The preload of a reducer's two large ball bearings depends on the gap between the upper inner ring, 182 mm in the bore and 194.5 mm outside, and the rim above it, which is 190 mm across and overhangs a 182.03 mm seat. That gap is nominally 1.5 mm but differs from unit to unit with the ground parts, and whatever fills it is clamped without sliding; 400 a year are needed, each matched at assembly.

What's asked for is an exact thickness that can be chosen late. A flat ring does it. The bearing seats can then be ground to normal limits, and the shim takes up the difference.

It is laser cut from hardened spring steel strip, which needs no tool at this volume and no heat treatment afterwards. Both faces are then ground to the thickness grade measured for that unit, nominally 1.5 mm.

The bore is 182.3 mm, 0.27 mm over the seat, so the ring drops on freely and cannot jam out of square. The outside matches the rim at 190 mm. The rim's clamping width of about 3.5 mm is therefore backed right to its edge, and nothing stands out toward the bearing's cage.

The part in build123d (millimetres):

```python
"""Main shim."""

from build123d import *

MAIN_BORE = 182
MAIN_SHIM_BORE, MAIN_SHIM_T = MAIN_BORE + 0.3, 1.5  # graded to give the preload
PLATE_D = 190
bore = MAIN_SHIM_BORE
outside = PLATE_D
thickness = MAIN_SHIM_T

with BuildPart() as ring:
    with BuildSketch():
        Circle(outside / 2)
        Circle(bore / 2, mode=Mode.SUBTRACT)
    extrude(amount=thickness)

result = ring.part
```
